This fixed contact earths one cable phase inside a gas-filled 12 kV switch when twin blades swing onto it. Seen from the front, x runs right and h up from the rotor's axis.

- Earth stem: a level seat at h 21, from x −122 to −95 mm and 22 mm wide, with an M8 thread at x −111. A rib across its inner end is 3.9 mm wide and 2 mm high. Left of x −122 the stem is a full round of 30 mm, whose shoulder rises to h 26.
- Blades: they come up from below and stop 30° above horizontal on the left. Their pads, 8 mm along the blade and 11 mm across, press from front and rear at a radius of 69 mm. Their springs give the wanted force when they stand 8 mm apart.
- The blades' ends sweep out to a radius of 85 mm.
- An arc tip, 24 × 8 × 8 mm, is brazed along the entry edge, 9 mm below the blades' centreline, from radius 62 mm outward.
- Fault: 25 kA for 2 s, 63 kA peak, also when closing. At most 141 A/mm².
- Housing wall at x −124; a resin ledge round the stem's seat, level with it, 42 mm wide and ending at x −90; an insulating barrier at x −30 above h 48.
- 6,000 pieces a year.

The blades need an upright plate and the stem offers a level seat, so the contact has to change planes. A flat blank would need a twist, a tight bend or a joint for that. I forge it in one piece of copper, parted in its middle plane, and 6,000 a year carry the dies.

The finger is 8 mm thick. It is 23 mm wide at its free end and widens toward the root as it collects current. Just past the pads it has about 200 mm², so 25,000 / 200 = 125 A/mm², under the 141 allowed without counting the arc tip. A neck 16 mm thick joins it to the foot. The neck begins 89 mm from the axis, 4 mm outside the blades' sweep.

The foot is 24 mm wide and is forged with 1.5 mm of stock above and below, then milled, because the joint must lie flat. One M8 screw holds it. A groove 4 mm wide and 2.3 mm deep fits over the stem's rib and keeps the finger square when the blades strike it. The piece is silvered after its tip is brazed on.

CAD program (FreeCAD, mm):

```python
"""Earth contact. The origin lies on the rotor's axis; x runs right, y is the height h, and z points to the front from the contact's middle plane."""

import FreeCAD as App
import Part
from FreeCAD import Vector
from math import cos, radians, sin, tan

CLEARANCE = {6: 6.6, 8: 9}
LEDGE_X = -90
LEDGE_H = 21
OPEN_ANGLE, THROW = 30, 60
CONTACT_T = 8
CONTACT_R = 62
CONTACT_EDGE = 1.5
TRAILING_W = 14
EARTH_STEP_X = -122
EARTH_SCREW_X = -111
EARTH_END_X, EARTH_RIB, EARTH_GROOVE = -95, (3.9, 2), (4, 2.3)  # a rib across the stem's seat keeps the earth contact square
TIP_OFFSET = 9
FORGING_DRAFT, FORGING_STOCK, FOOT_W, HEEL_X = 3, 1.5, 24, -101
FINGER_ROOT_W, EARTH_NECK_R, EARTH_NECK_T = 22, (89, 103), 16  # the neck, and the finger with its arc tip, have over 210 mm2 for 25 kA over 2 s


def polar(radius, angle, centre=(0, 0)):
    return centre[0] + radius * cos(radians(angle)), centre[1] + radius * sin(radians(angle))


def turned(point, angle, centre=(0, 0)):
    """A point of a lever that lies at that angle about the centre."""
    return polar(point[1], angle + 90, polar(point[0], angle, centre))


def outline(corners, inset=0, z=0):
    """A flat outline through anticlockwise corners (x, y) or (x, y, radius), moved inwards by the inset."""
    points = [Vector(c[0], c[1], z) for c in corners]
    bends = []
    for i, corner in enumerate(corners):
        before = points[i] - points[i - 1]
        after = points[(i + 1) % len(points)] - points[i]
        n1 = Vector(-before.y, before.x, 0).normalize()
        n2 = Vector(-after.y, after.x, 0).normalize()
        inwards = (n1 + n2) * (1 / (1 + n1.dot(n2)))
        if len(corner) == 3:
            centre = points[i] + inwards * corner[2]
            radius = corner[2] - inset
            middle = (n1 + n2).normalize()
            bends.append([centre - n1 * radius, centre - middle * radius, centre - n2 * radius])
        else:
            bends.append([points[i] + inwards * inset])
    edges = []
    for i, bend in enumerate(bends):
        if len(bend) == 3:
            edges.append(Part.Arc(*bend).toShape())
        edges.append(Part.LineSegment(bend[-1], bends[(i + 1) % len(bends)][0]).toShape())
    return Part.Wire(edges)


def drafted(height, *corners):
    """A block on the XY plane that narrows upwards by the forging draft."""
    inset = height * tan(radians(FORGING_DRAFT))
    return Part.makeLoft([outline(corners), outline(corners, inset, height)], True, True)


def round_top(shape, height):
    return shape.makeFillet(CONTACT_EDGE, [e for e in shape.Edges if e.CenterOfMass.z > height - 0.01])


TIPS = [(OPEN_ANGLE + THROW, -1), (OPEN_ANGLE + THROW - 180, -1), (OPEN_ANGLE - THROW, 1), (OPEN_ANGLE - THROW + 180, 1)]


def earth_contact_forging():
    """A tapered finger on a thick neck and a foot, parted in its middle plane; the foot has stock above and below."""
    finger, (inner, outer), lap = TIPS[3][0], EARTH_NECK_R, 6
    toe, sole, instep = EARTH_STEP_X + 1, LEDGE_H - FORGING_STOCK, LEDGE_H + CONTACT_T + FORGING_STOCK

    forging = drafted(
        CONTACT_T / 2,
        turned((inner + lap, TIP_OFFSET), finger), (*turned((CONTACT_R, TIP_OFFSET), finger), 2),
        (*turned((CONTACT_R, -TRAILING_W), finger), 8), turned((inner + lap, -FINGER_ROOT_W), finger),
    )
    forging = round_top(forging, CONTACT_T / 2)

    neck = drafted(
        EARTH_NECK_T / 2,
        (HEEL_X, LEDGE_H + 2, 2), (LEDGE_X - 4, LEDGE_H + 2, 2), (*turned((inner, TIP_OFFSET + lap), finger), 2.5),
        (*turned((inner, -FINGER_ROOT_W - lap), finger), 3), (*turned((outer, -FINGER_ROOT_W - lap), finger), 8), (HEEL_X, LEDGE_H + 24, 12),
    )
    forging = forging.fuse(neck).removeSplitter()
    # the finger's root, on the drafted inner wall of the neck
    along = Vector(*polar(1, finger), 0)
    root = []
    for e in forging.Edges:
        c = e.CenterOfMass
        on_wall = abs(c.dot(along) - inner - c.z * tan(radians(FORGING_DRAFT))) < 0.01
        if on_wall and c.z > 0.1 and e.BoundBox.ZMax < CONTACT_T / 2 + 1:
            root.append(e)
    forging = forging.makeFillet(2, root)
    forging = round_top(forging, EARTH_NECK_T / 2)

    foot = drafted(FOOT_W / 2, (toe, sole, 2.5), (LEDGE_X + 2, sole, 2.5), (LEDGE_X + 2, instep, 2.5), (toe, instep, 2.5))
    forging = forging.fuse(foot).removeSplitter()
    # where the neck comes out of the foot
    root = []
    for e in forging.Edges:
        c = e.CenterOfMass
        if c.x < LEDGE_X + 2 and c.y < instep and c.z > 0.1 and e.BoundBox.ZMax < EARTH_NECK_T / 2 + 1:
            root.append(e)
    forging = forging.makeFillet(2, root)
    forging = round_top(forging, FOOT_W / 2)

    return forging.fuse(forging.mirror(Vector(0, 0, 0), Vector(0, 0, 1))).removeSplitter()


contact = earth_contact_forging()
contact = contact.cut(Part.makeBox(50, 5, 2 * FOOT_W, Vector(EARTH_SCREW_X - 25, LEDGE_H - 5, -FOOT_W)))
contact = contact.cut(Part.makeBox(30, 5, 2 * FOOT_W, Vector(HEEL_X - 0.5 - 30, LEDGE_H + CONTACT_T, -FOOT_W)))
contact = contact.cut(Part.makeBox(
    *EARTH_GROOVE, 2 * FOOT_W, Vector(EARTH_END_X - EARTH_RIB[0] / 2 - EARTH_GROOVE[0] / 2, LEDGE_H, -FOOT_W)
))
contact = contact.cut(Part.makeCylinder(
    CLEARANCE[8] / 2, CONTACT_T + 10, Vector(EARTH_SCREW_X, LEDGE_H - 5, 0), Vector(0, 1, 0)
))

result = contact.removeSplitter()
Part.show(result)
```
